- Holds a small round motor down on a toy car's wooden deck, so that its gear stays in mesh.
- Datum: the motor's axis, lying crosswise 11.1 mm above the deck's top.
- Motor: steel can 23.8 mm across, with a plain round length of 21 mm. It rests in a shallow trough in the deck.
- Deck: two pilot holes for 2.6 mm tapping screws, heads 4.9 mm wide, 17 mm ahead of and behind the axis, level with a point 10.5 mm along the can from its shaft-side shoulder.
- Behind, a switch starts 20.9 mm from the axis; ahead, the battery terminals leave 23 mm.
- Load: a 50 N shove along the car at axis height.
- The can's size and the trough's depth vary a little, yet the motor must never be loose.
- Pupils fit it with a screwdriver. 10,000 a year.

To clamp a can that varies, the strap must bear on it before its feet reach the deck. I form an arch of 11.9 mm radius, the can's own, and set its centre 10.8 mm above the feet. That leaves a 0.3 mm gap under them, which the screws draw on.

Galvanised sheet, 0.6 mm thick, bends easily and needs no finish. At 18 mm wide the arch covers most of the can's plain length. The feet end 20 mm from the axis, just short of the switch, and their 3 mm holes sit at the 34 mm pitch. 

A 50 N shove tips the strap about the tip of one foot: 50 x 11.1/37 = 15 N on the far screw. Each leg may see 25 x 11.1 = 278 N mm, or 257 MPa, which needs a test.

A small progressive die pierces the holes, cuts the outline and bends the feet; the arch is then formed over a mandrel. The die leaves burrs that could cut pupils' fingers, so the pieces are tumbled smooth before the arch is formed.

The model, in CadQuery:

```python
"""Motor strap. An arch with two feet. Their underside is z = 0, and the motor's axis runs along x."""

import math

import cadquery as cq

MOTOR_D = 23.8
SEAT_DEPTH = 0.8
MOTOR_RISE = MOTOR_D / 2 - SEAT_DEPTH
STRAP_W = 18
STRAP_T = 0.6
STRAP_R = MOTOR_D / 2
STRAP_DRAW = 0.3  # gap under the feet when the arch first bears on the can, which the screws draw on
STRAP_FOOT, STRAP_BEND_R, STRAP_CORNER_R, STRAP_HOLE_D = 7.5, 0.8, 1.5, 3
STRAP_RISE = MOTOR_RISE - STRAP_DRAW
SCREW_PITCH = 34

inner, outer, rise = STRAP_R, STRAP_R + STRAP_T, STRAP_RISE
diagonal = inner * math.sqrt(0.5)

strap = (
    cq.Workplane("YZ")
    .moveTo(0, rise + inner)
    .threePointArc((diagonal, rise + diagonal), (inner, rise))
    .lineTo(inner, STRAP_BEND_R + STRAP_T)
    .tangentArcPoint((inner + STRAP_BEND_R + STRAP_T, 0), relative=False)
    .lineTo(outer + STRAP_FOOT, 0)
    .lineTo(outer + STRAP_FOOT, STRAP_T)
    .lineTo(outer + STRAP_BEND_R, STRAP_T)
    .tangentArcPoint((outer, STRAP_T + STRAP_BEND_R), relative=False)
    .lineTo(outer, rise)
    .tangentArcPoint((0, rise + outer), relative=False)
    .close()
    .extrude(STRAP_W / 2, both=True)
    .mirror("XZ", union=True)
    .edges("|Z and (<Y or >Y)")
    .fillet(STRAP_CORNER_R)
    .copyWorkplane(cq.Workplane("XY"))
    .pushPoints([(0, -SCREW_PITCH / 2), (0, SCREW_PITCH / 2)])
    .circle(STRAP_HOLE_D / 2)
    .cutThruAll()
)

result = strap
```
